Along a robot track a pinion of module 5, 20 straight teeth, 20° and 48 mm width drives the carriage on a rack in three lengths; this is the length at either end, 300 a year. From the rail edge that backs it, the pitch line lies 44.5 mm away and twelve M12 threads stand at 14 mm, every 125 mm, the first 66.4 mm from the joint with the middle length, which spans 95 tooth pitches and is already fixed. The gearbox can put up to 22 kN along the teeth, in both directions and in dusty air, and the tooth pitch must run on across the joint.

The pitch must carry on over a joint, so this rack is adjustable and has no dowel. It is set with a gauge rack laid across the joint, within 13.5 mm holes for M12 bolts. Friction under the twelve bolts then holds about 85 kN, against 22.

It too has 95 teeth, 1,492.3 mm of pitch. Each end stops 0.5 mm short of the middle of a tooth gap, so the lengths never touch before the pitch is right. Twelve bolt pitches make 1,500 mm, so the holes sit off centre in this length.

The bar is C45, 49.5 mm deep over the teeth and 44 mm high. With 22 kN at the tip of one tooth, 12.4 mm thick at its root, bending is about 220 MPa. The teeth are cut, induction-hardened against wear and dust, and ground. The back is flat, to lie against the rail.

The model, in CadQuery:

```python
"""End rack. A gauge rack across the joint sets it, within its bolt holes; the twelve bolts then hold 85 kN by friction.

The origin is on the pitch line, at the middle of the length and height. The rail's edge is at x = 44.5, and the joint with the middle length at y = -746.1.
"""

import math
import cadquery as cq

GRIND = 0.5
RAIL_IN = 283
BOLT_PITCH = 125
BOLT_COUNT = 36
MODULE = 5
PRESSURE_ANGLE = 20
RACK_W, RACK_H, RACK_TEETH, RACK_BOLT_X, RACK_JOINT = 50 - GRIND, 45 - 2 * GRIND, 95, 269, 1
BOLTS_Y = [(k - (BOLT_COUNT - 1) / 2) * BOLT_PITCH for k in range(BOLT_COUNT)]  # from the middle of the bed
TOOTH_PITCH = math.pi * MODULE
RACK_L = RACK_TEETH * TOOTH_PITCH
TEETH_Y = [(k - (RACK_TEETH - 1) / 2) * TOOTH_PITCH for k in range(RACK_TEETH)]
PITCH_X = RAIL_IN - RACK_W + MODULE
CLEAR = {4: 4.5, 5: 5.5, 6: 6.6, 8: 9, 10: 11, 12: 13.5, 16: 17.5, 20: 22}


def rack_holes(middle):
    """The holes of the rack whose middle lies so far from the bed's."""
    return [(RACK_BOLT_X - PITCH_X, y - middle) for y in BOLTS_Y if abs(y - middle) < RACK_L / 2]


middle = RACK_L

slope, root = math.tan(math.radians(PRESSURE_ANGLE)), 1.25 * MODULE
at_root, at_tip = TOOTH_PITCH / 4 + root * slope, TOOTH_PITCH / 4 - MODULE * slope
flanks = [corner for y in TEETH_Y for corner in ((root, y - at_root), (-MODULE, y - at_tip), (-MODULE, y + at_tip), (root, y + at_root))]
end = (RACK_L - RACK_JOINT) / 2
back = [(root, end), (RACK_W - MODULE, end), (RACK_W - MODULE, -end), (root, -end)]

result = (
    cq.Workplane("XY")
    .polyline([*flanks, *back])
    .close()
    .extrude(RACK_H / 2, both=True)
    .faces(">Z")
    .workplane(origin=(0, 0, 0))
    .pushPoints(rack_holes(middle))
    .hole(CLEAR[12])
)
```
